A 100 V control enclosure, 540 mm wide, 530 high and 150 deep, needs its back and both side walls; one set a year. A 3 mm floor, a 1.5 mm roof and a 1.5 mm front rim close it and have to join tightly, and the corners of roof and floor at the back have a 3 mm radius. From the centre of the back, with u to the side and v up, the back carries a panel of about 3.5 kg at four points 330 by 310 mm apart, an M5 earth point at (225, -130) and four M16 cable glands at v = -215, u = 0, 60, 120 and 185. The wall at +u takes a 22 mm button at v = 150 and a mains inlet at v = -190, with a body 47.6 mm high and 27.6 mm across the depth, and M3 screws 40 mm apart across the depth; button and inlet are both centred at mid-depth. The lid is held at v = ±200 on both walls, 141 mm from the back.

Back and sides are one sheet folded to a U, so the two rear corners have no seam and only roof, floor and rim remain to be welded. The sheet is DC01, 1.5 mm thick: it folds and welds easily, and it takes clinched standoffs and rivet nuts.

The walls end 148.5 mm from the back, so that the 1.5 mm rim brings the depth to 150. Their height is 525.5 mm, which leaves room for the 3 mm floor and the 1.5 mm roof. The bends have a 3 mm outside radius to match those two plates.

Every opening is laser-cut in the flat: 7.1 mm for the panel's standoffs, 16.3 for the glands, 22.3 for the button and 6.1 for the lid's rivet nuts. Powder coat follows the welding, with the earth stud masked so that it keeps bare contact.

CAD program (CadQuery, mm):

```python
"""Cabinet. The back and both side walls; roof, floor and rim are welded on all round.

It lies on its back: x is u, y is v and z runs to the front. The origin is the centre of the enclosure's 540 by 530 back, on its outer face.
"""

import cadquery as cq

CLEAR = {3: 3.4, 4: 4.5, 5: 5.5, 6: 6.6, 8: 8.4}  # ISO 273 clearance holes
SHEET_T = 1.5
CABINET_W = 540
CABINET_H = 530
CABINET_D = 150
CABINET_T = SHEET_T
FLOOR_T = 3
LID_SCREWS = (-200, 200)
LID_SCREW_DEPTH = 141
RIVET_NUT_D = 6
GLANDS = ((60, -215), (185, -215), (120, -215), (0, -215))
EARTH_STUD = (225, -130)
RESET_V, INLET, INLET_CUT, INLET_SCREWS, BUTTON_HOLE = 150, -190, (28, 48), 40, 22.3  # IEC 60947-5-1 hole
PANEL_HOLES = (330, 310)


def channel(width, height, z0, r):
    """A block from low to high, with its two long bottom edges rounded."""
    return (
        cq.Workplane("XY", origin=(0, low, z0))
        .box(width, high - low, height, centered=(True, False, False))
        .edges("|Y and <Z")
        .fillet(r)
    )


t, wall, mid = CABINET_T, CABINET_W / 2, CABINET_D / 2
low, high = FLOOR_T - CABINET_H / 2, CABINET_H / 2 - t

# The flanges are folded up at an inside radius of t.
part = channel(CABINET_W, CABINET_D - t, 0, 2 * t).cut(channel(CABINET_W - 2 * t, CABINET_D, t, t))

part = (
    part.copyWorkplane(cq.Workplane("XY", origin=(0, 0, t)))
    .rarray(*PANEL_HOLES, 2, 2)
    .hole(7.1)  # clinch standoffs
    .pushPoints([EARTH_STUD])
    .hole(5)
    .pushPoints(GLANDS)
    .hole(16.3)
)

part = (
    part.copyWorkplane(cq.Workplane("YZ", origin=(wall, 0, 0)))
    .pushPoints([(INLET, mid + s * INLET_SCREWS / 2) for s in (-1, 1)])
    .hole(CLEAR[3], t)
    .pushPoints([(v, LID_SCREW_DEPTH) for v in LID_SCREWS])
    .hole(RIVET_NUT_D + 0.1)  # through both side walls
    .pushPoints([(RESET_V, mid)])
    .hole(BUTTON_HOLE, t)
    .pushPoints([(INLET, mid)])
    .rect(INLET_CUT[1], INLET_CUT[0])
    .cutBlind(-t)
)

result = part
```
